A racing quadcopter needs a cover that protects its boards and holds camera and antenna; 5,000 a year. Datum: frame centre, top face; X forward, Y left.

- Three posts, tops at Z 12: (0, ±18.4) and (-18.4, 0). M2 screws, heads 3.5 mm.
- Lens 10.4 mm, front at (16.2, 0, 24.6), looking up 17 degrees.
- Camera carrier: screwed up against faces at (2, ±8.9, 22.6), by 1.4 mm thread-forming screws reaching 3 mm in.
- Antenna 4.6 mm, axis through (-11.6, 0, 22.6), rising 12 degrees rearward; removable.
- USB plug body 10.6 x 8.5 mm enters from the front, centred at Y -1.2, Z 9.5.
- Small plugs are reached from both sides near X -2.5.
- Board screws end at (±8, ±8, 17).
- Propeller tips sweep 32.5 mm about (±37.1, ±37.1) at Z 16.
- Crash load 5 N; boards need air.

So many fittings in one cover call for a moulding. PA6 is tough in a crash and fills a 0.8 mm wall.

The shell is a dome about 18 mm high, narrow enough at its cheeks to miss the propeller tips by about 5 mm. Large arches on both sides open the way to the plugs and save weight. The front rim climbs to 13.9 mm, just over the USB plug.

Three 1 mm feet sit on the posts, with scoops above them for the screw heads. Inside, two bosses with 1.1 mm pilots take the camera's carrier, each tied to the side wall by a gusset. Two ribs close round the antenna to a 4.3 mm bore, open below so that they can spring; it pushes in and pulls out through a port behind.

Vents, port and screw holes are drawn upward with the main tool. The windows round the lens are drawn sideways and the lens seat forward, so all slides stay square to each other.

The part in build123d (millimetres):

```python
"""Canopy."""

import functools
import math
from build123d import *

ABOVE = (Align.CENTER, Align.CENTER, Align.MIN)
M2_CLEAR = 2.2
POST_R = 26 / math.sqrt(2)  # 26 mm whoop canopy standard, turned by 45 degrees
POST_H = 12
WALL, CANOPY_FOOT_D, CANOPY_FOOT_T, SCOOP_D = 0.8, 5.6, 1, 4.1
RIM = [(4, POST_H), (8, 13), (12.5, 13.9)]  # it climbs from the feet; the chin clears the 10.6 x 8.5 overmould of a micro-USB plug
CANOPY_FLOOR = 8
BACK_ROWS = [  # half sections from the spine outward, tail to seam: x, then y and z of each point
    (-20, (0, 10.6), (1, 10.5), (2, 10.3), (3, 10), (4, 9.6), (5, 9.1), (6, 8.6), (7, 8)),
    (-17, (0, 15.3), (1.5, 15.1), (3, 14.8), (4.5, 14.3), (6, 13.4), (7.5, 12), (9, 10.2), (10.5, 8)),
    (-13.7, (0, 20.2), (2.2, 19.9), (4.5, 19.5), (7, 18.7), (9, 17.2), (11, 14.6), (12.6, 11.5), (14, 8)),
    (-10.3, (0, 24.1), (2.8, 23.4), (5.6, 22.9), (8.2, 22.3), (10.6, 20.8), (12.8, 17.4), (14.9, 13), (17, 8)),
    (-7, (0, 26.7), (3, 25.7), (6, 25), (8.7, 24.4), (11, 23.2), (13.4, 19.4), (16.2, 14.2), (19.5, 8)),
    (-3.5, (0, 28.5), (3.2, 27.7), (6.2, 26.7), (8.8, 25.9), (11.2, 24.7), (13.6, 20.4), (17, 14.8), (21.5, 8)),
    (0, (0, 29.6), (3.3, 29.3), (6.4, 28.5), (8.8, 27.1), (11.2, 25.1), (13.5, 20.4), (17.2, 15), (23, 8)),
]
WING_ROWS = [  # these lean, so each point has its x; the last is the seam, where the mould's slides meet the cavity
    [(2.2, 0, 30), (2.2, 3.4, 29.9), (2.3, 6.6, 29.4), (2.6, 8.9, 27.6), (2.9, 11, 25), (3, 13.1, 20), (3, 16.4, 15), (3, 22, 8)],
    [(4.2, 0, 30), (4.2, 3.4, 30.1), (4.3, 6.7, 29.9), (4.8, 8.9, 27.9), (5.4, 10.3, 24.7), (5.7, 11.7, 19.8), (5.9, 14, 14.8), (6, 17.6, 8)],
    [(6.2, 0, 29.8), (6.2, 3.4, 30), (6.3, 6.7, 30.1), (6.9, 8.9, 28), (7.8, 9.7, 24.5), (8.4, 10.7, 19.6), (9.1, 11.9, 14.6), (9.5, 13.2, 8)],
]
FACE_ROWS = [  # seam to chin
    (10.4, (0, 29.6), (2.9, 29.3), (5.5, 28.4), (7.3, 26.4), (8.2, 23.2), (9.4, 19), (10.9, 14.3), (12.2, 8)),
    (12.2, (0, 28), (2.6, 27.7), (4.8, 26.7), (6.3, 24.8), (7.1, 21.8), (7.8, 18), (8.7, 13.8), (9.8, 8)),
    (14.2, (0, 24.2), (2, 24), (3.7, 23.1), (4.9, 21.5), (5.5, 19.2), (5.9, 16.4), (6.4, 13), (7.2, 8)),
    (16.4, (0, 19.2), (1.4, 19.1), (2.7, 18.5), (3.6, 17.4), (4.1, 15.9), (4.5, 14), (4.9, 11.6), (5.6, 8)),
    (18.6, (0, 15.5), (1, 15.4), (2, 15), (2.7, 14.3), (3.2, 13.2), (3.6, 11.9), (4, 10.2), (4.5, 8)),
    (21, (0, 11.9), (0.7, 11.8), (1.4, 11.6), (2, 11.2), (2.5, 10.6), (2.9, 9.9), (3.2, 9), (3.5, 8)),
]
ARCH_EDGE = [(-19, 1.6), (-16.2, 4.6), (-13.7, 6.9), (-10.3, 9.2), (-7, 10.5), (-3.5, 11.2), (0, 11.3), (2.2, 11.2)]  # in plan
WING_EDGE = [(3.2, 11.8), (3.8, 13.3), (3.6, 15.4), (2.5, 17.3), (1.4, 19.2), (0.6, 22)]
VENT_D, VENT_FIRST, VENT_STEP, CROWN_X = 1.9, (-0.9, 6.1), (-2.5, -1.05), 2.7
PORT = [(-8.1, 0), (-9.4, 1.8), (-11.4, 2.8), (-13.2, 2.1), (-14.2, 0)]  # half of the antenna's opening, in plan
JAW_X, JAW_L, JAW_W, JAW_GRIP, JAW_HOOK = (-7.4, -4.5), 0.8, 6.2, 0.15, 0.9  # two ribs close round the antenna, to so far under its axis
CREASE, CREASE_W, CREASE_H = [(7, 5), (9.2, 0)], 0.5, 0.15  # half of the V over the brow, in plan
FLUTE, FLUTE_R = [(-13, 20.8), (-17.4, 14.3)], 4  # floor of the hollow that runs down the tail from the port
CAMERA_TILT, LENS_X, LENS_Z = 17, 16.2, 24.6
LENS_D, LENS_PLAY, COLLAR_D, HOOD_BORE = 10.4, 0.2, 13, 11.4
COLLAR_BACK, HOOD_TIP = 7, 3.5
BOSS_AT, BOSS_Z, CANOPY_BOSS_D, GUSSET_TO = (2, 8.9), 22.6, 2.8, (6.5, 12.5)  # the camera's carrier is screwed up against two bosses
PILOT_D = 1.1
PILOT_H = 3.5
COLLAR_EDGE = [(-3, 1.2), (-2.7, -2), (-1.3, -7.5)]  # side view, along and up from the middle of the lens
WING_FOOT, ARCH_Z = (2.6, 16.9), 23
UPPER_WINDOW = [(-4.4, 1.2), (-5.7, 3), (-6.6, 5), (-6.9, 8)]  # rear edge in side view, along and up from the middle of the lens
LOWER_WINDOW = [(-4.4, -1.9), (-5.2, -2.9), (-6, -4.6), (-6.1, -5.6), (-5.6, -6.5), (-4.6, -6.8)]
BROW = [(2.9, -4.9), (4.2, -5.8), (6, -6.4), (11, -7.1)]  # top edge of the upper windows, across and along
CHIN_W, WINDOW_LAND = 5.6, 0.2
RELIEF_Z, RELIEF_AXES = 23.3, (5.36, 4.55)  # the lens seat's lower half is drawn level, for the front slide
ANTENNA_X = -11.6
ANTENNA_Z = 22.6
ANTENNA_D = 4.6
ANTENNA_TILT = 12
LENS_PLANE = Plane((LENS_X, 0, LENS_Z), x_dir=(0, 1, 0), z_dir=(math.cos(math.radians(CAMERA_TILT)), 0, math.sin(math.radians(CAMERA_TILT))))
LENS_SIDE = Plane(LENS_PLANE.origin, x_dir=LENS_PLANE.z_dir, z_dir=(0, -1, 0))
LENS_PLAN = Plane(LENS_PLANE.origin, x_dir=(0, 1, 0), z_dir=-LENS_PLANE.y_dir)
ANTENNA_PLACE = Pos(ANTENNA_X, 0, ANTENNA_Z) * Rot(0, ANTENNA_TILT - 90, 0)
BOSS_PLACES = [(BOSS_AT[0], side * BOSS_AT[1], BOSS_Z) for side in (-1, 1)]
POST_PLACES = [(0, -POST_R), (0, POST_R), (-POST_R, 0)]


def even(rows, count):
    """Rows at even steps, on smooth curves through the given ones: a loft through uneven sections bulges."""
    steps = [sum((q - p).length for p, q in zip(a, b)) for a, b in zip(rows, rows[1:])]
    rates = [[(q - p) / h for p, q in zip(a, b)] for a, b, h in zip(rows, rows[1:], steps)]
    slopes = [rates[0], *([(p + q) / 2 for p, q in zip(a, b)] for a, b in zip(rates, rates[1:])), rates[-1]]
    out = []
    for i in range(count + 1):
        s, k = i * sum(steps) / count, 0
        while k < len(steps) - 1 and s > steps[k]:
            s, k = s - steps[k], k + 1
        t, h = s / steps[k], steps[k]
        out.append([a * ((1 + 2 * t) * (1 - t) ** 2) + p * (t * (1 - t) ** 2 * h) + b * (t * t * (3 - 2 * t)) + q * (t * t * (t - 1) * h)
                    for a, b, p, q in zip(rows[k], rows[k + 1], slopes[k], slopes[k + 1])])
    return out


def canopy_rows():
    """Half sections as points, from the tail to the seam and from the seam to the chin."""
    spread = lambda rows: [[Vector(x, y, z) for y, z in points] for x, *points in rows]
    wing = [[Vector(p) for p in row] for row in WING_ROWS]
    return even([*spread(BACK_ROWS), *wing], 16), even([wing[-1], *spread(FACE_ROWS)], 10)


def half_surface(rows):
    """Lofted through splines from the spine to the floor; the back has a ridge along its spine, the crown and face have none."""
    sections = []
    for row in rows:
        first = row[1] - row[0]
        ridge = min(max(-row[0].X / 5, 0), 1)
        start = first * ridge + Vector(0, first.length, 0) * (1 - ridge)
        sections.append(Wire([Edge.make_spline(row, [start, row[-1] - row[-2]], parameters=list(range(len(row))), scale=False)]))
    return Shell.make_loft(sections).faces()[0]


def dome(back, face):
    """The solid under both surfaces, which meet in a crease at the seam."""
    left = [half_surface(back), half_surface(face)]
    tops = [*left, *(f.mirror(Plane.XZ) for f in left)]
    edges = [e for f in tops for e in f.edges()]
    ends = [[e for e in edges if abs(e.position_at(0.5).X - row[0].X) < 0.01] for row in (back[0], face[-1])]
    lines = [Edge.make_line(row[-1], Vector(row[-1].X, -row[-1].Y, row[-1].Z)) for row in (back[0], face[-1])]
    floor = [e for e in edges if abs(e.position_at(0.5).Z - back[0][-1].Z) < 0.01]
    caps = [Face(Wire([*end, line])) for end, line in zip(ends, lines)]
    return Solid(Shell([*tops, *caps, Face(Wire([*floor, *lines]))])).fix()


@functools.cache
def canopy_outside():
    return dome(*canopy_rows())


@functools.cache
def canopy_inside():
    """The same dome, one wall further in."""
    points, normals = [], []
    for rows, count in zip(canopy_rows(), (12, 8)):
        surface = half_surface(rows)
        grid = [[(u / 12, v / count) for u in range(13)] for v in range(count + 1)]
        up = math.copysign(1, surface.normal_at(0.1, 0.5).Z)
        points.append([[surface.position_at(*uv) for uv in row] for row in grid])
        normals.append([[surface.normal_at(*uv) * up for uv in row] for row in grid])
    normals[0][-1] = normals[1][0] = [(a + b) / (1 + a.dot(b)) for a, b in zip(normals[0][-1], normals[1][0])]
    back, face = ([[p - n * WALL for p, n in zip(*row)] for row in zip(*patch)] for patch in zip(points, normals))
    for row in back + face:
        row[0].Y, row[-1].Z = 0, CANOPY_FLOOR - 1
    for row in (back[0], face[-1]):
        for p in row[1:]:
            p.X = row[0].X
    return dome(back, face)


def canopy_feet(height, diameter=CANOPY_FOOT_D):
    """Three feet over the posts; the side ones run forward into the wings."""
    with BuildPart() as feet:
        with BuildSketch(Plane.XY.offset(POST_H)):
            with Locations(*POST_PLACES):
                Circle(diameter / 2)
            for side in (-1, 1):
                with Locations((WING_FOOT[0], side * WING_FOOT[1])):
                    Circle(diameter / 2 - 1.2)
        extrude(amount=height)
    return feet.part


def canopy_arch():
    """What the left arch takes away; it leans outward on its way down, for draft."""
    with BuildSketch(Plane.XY.offset(ARCH_Z)) as plan:
        with BuildLine():
            Spline(*ARCH_EDGE)
            Spline(ARCH_EDGE[-1], *WING_EDGE)
            Polyline(WING_EDGE[-1], (WING_EDGE[-1][0], 30), (-30, 30), (-30, ARCH_EDGE[0][1]), ARCH_EDGE[0])
        make_face()
    lean = Vector(-0.02, 0.02, -1)
    return Solid.extrude(plan.sketch.faces()[0].moved(Pos(lean * -10)), lean * 30)


def under_rim():
    with BuildPart() as under:
        with BuildSketch(Plane.XZ):
            Polygon((-40, 0), (40, 0), (40, RIM[-1][1]), *RIM[::-1], (-40, POST_H), align=None)
        extrude(amount=40, both=True)
    return under.part


def lens_collar():
    """The collar round the lens, and the hood over it."""
    reach = COLLAR_D
    with BuildPart() as collar:
        with BuildSketch(LENS_PLANE.offset(-COLLAR_BACK)):
            Circle(COLLAR_D / 2)
            Circle(HOOD_BORE / 2, mode=Mode.SUBTRACT)
        extrude(amount=COLLAR_BACK)
        with BuildSketch(LENS_SIDE):
            Polygon((1, -reach / 2 - 1), (1, HOOD_TIP + 1), (0, HOOD_TIP), *COLLAR_EDGE, align=None)
        extrude(amount=reach, both=True, mode=Mode.SUBTRACT)
    return collar.part


def open_to_front(plane, edge, closing):
    with BuildSketch(plane) as outline:
        with BuildLine():
            Spline(*edge)
            Polyline(edge[-1], *closing, edge[0])
        make_face()
    return outline.sketch


def face_openings():
    """Lens seat and the four windows round it."""
    upper, lower = (open_to_front(LENS_SIDE.offset(-CHIN_W / 2), edge, [(0, edge[-1][1]), (0, edge[0][1])]) for edge in (UPPER_WINDOW, LOWER_WINDOW))
    brow = open_to_front(LENS_PLAN, BROW, [(BROW[-1][0], 1), (BROW[0][0], 1)])
    with BuildPart() as openings:
        extrude(upper, amount=7.5, dir=(0, 1, 0))
        extrude(brow, amount=COLLAR_D, both=True, mode=Mode.INTERSECT)
        extrude(lower, amount=7.5, dir=(0, 1, 0))
        mirror(about=Plane.XZ)
        with BuildSketch(LENS_PLANE):
            Circle(COLLAR_D / 2 + WINDOW_LAND)
        extrude(amount=-COLLAR_D, mode=Mode.SUBTRACT)
        with BuildSketch(LENS_PLANE):
            Circle((LENS_D + LENS_PLAY) / 2)
        extrude(amount=-COLLAR_BACK)
        with BuildSketch(Plane.YZ.offset(LENS_X - 4.5)):
            with Locations((0, RELIEF_Z)):
                Ellipse(*RELIEF_AXES)
        extrude(amount=COLLAR_BACK)
    return openings.part


def back_openings():
    """Vents, crown hole, antenna port and screw holes, all drawn upward."""
    with BuildPart() as openings:
        with BuildSketch(Plane.XY.offset(POST_H - 1)):
            with Locations(*[(VENT_FIRST[0] + k * VENT_STEP[0], side * (VENT_FIRST[1] + k * VENT_STEP[1])) for k in range(3) for side in (-1, 1)], (CROWN_X, 0)):
                Circle(VENT_D / 2)
            with Locations(*POST_PLACES):
                Circle(M2_CLEAR / 2)
            with BuildLine():
                Spline(*PORT, tangents=[(-0.5, 1), (0, -1)])
                mirror(about=Plane.XZ)
            make_face()
        extrude(amount=25)
    return openings.part


def brow_crease():
    (x0, y), (x1, _) = CREASE
    with BuildPart() as crease:
        with BuildSketch(Plane.XY.offset(LENS_Z + 4)):
            Polygon((x0, -y), (x1, 0), (x0, y), (x0 - CREASE_W, y), (x1 - CREASE_W, 0), (x0 - CREASE_W, -y), align=None)
        extrude(amount=4)
        add(canopy_outside().moved(Pos(0, 0, CREASE_H)), mode=Mode.INTERSECT)
        add(canopy_outside().moved(Pos(0, 0, -WALL / 2)), mode=Mode.SUBTRACT)
    return crease.part


def tail_flute():
    start, end = (Vector(x, 0, z) for x, z in FLUTE)
    way = (end - start).normalized()
    return Solid.make_cylinder(FLUTE_R, (end - start).length, Plane(start + way.cross(Vector(0, -FLUTE_R, 0)), z_dir=way))


@functools.cache
def canopy_skin():
    """All that lies under the canopy's outer face."""
    arch, collar, feet, crease, flute = canopy_arch(), lens_collar(), canopy_feet(CANOPY_FOOT_T), brow_crease(), tail_flute()
    with BuildPart() as skin:
        add(canopy_outside())
        add([arch, arch.mirror(Plane.XZ), flute], mode=Mode.SUBTRACT)
        add([collar, feet, crease])
        with Locations(*[(x, y, POST_H + CANOPY_FOOT_T) for x, y in POST_PLACES]):
            Cone(SCOOP_D / 2, SCOOP_D / 2 + 0.3, 10, align=ABOVE, mode=Mode.SUBTRACT)
    return skin.part


def antenna_jaws():
    """Two ribs under the roof, each with a round seat that is open below."""
    with BuildPart() as jaws:
        for x in JAW_X:
            axis_z = ANTENNA_Z - (x - ANTENNA_X) * math.tan(math.radians(ANTENNA_TILT))
            with BuildSketch(Plane.XY.offset(axis_z - JAW_HOOK)):
                with Locations((x, 0)):
                    RectangleRounded(JAW_L, JAW_W, 0.25)
            extrude(amount=9, taper=-0.6)
        with Locations(ANTENNA_PLACE):
            Cylinder(ANTENNA_D / 2 - JAW_GRIP, 20, mode=Mode.SUBTRACT)
    return jaws.part


def camera_bosses():
    """Each is tied to the side wall by a gusset."""
    with BuildPart() as bosses:
        with BuildSketch(Plane.XY.offset(BOSS_Z)):
            with Locations(BOSS_AT):
                Circle(CANOPY_BOSS_D / 2)
            SlotCenterPoint((Vector(BOSS_AT) + Vector(GUSSET_TO)) / 2, GUSSET_TO, WALL)
        extrude(amount=7, taper=-0.6)
        with Locations(BOSS_PLACES[1]):
            Cylinder(PILOT_D / 2, PILOT_H, align=ABOVE, mode=Mode.SUBTRACT)
        mirror(about=Plane.XZ)
    return bosses.part


@functools.cache
def canopy_room():
    """The hollow under the canopy; the feet are filled up to the wall."""
    standing = [canopy_feet(8, CANOPY_FOOT_D - 0.2), antenna_jaws(), camera_bosses()]
    with BuildPart() as room:
        add(canopy_inside())
        for feature in standing:
            add(feature, mode=Mode.SUBTRACT)
    return room.part


skin, cuts = canopy_skin(), [canopy_room(), under_rim(), back_openings(), face_openings()]
with BuildPart() as canopy:
    add(skin)
    for cut in cuts:
        add(cut, mode=Mode.SUBTRACT)

result = canopy.part
```
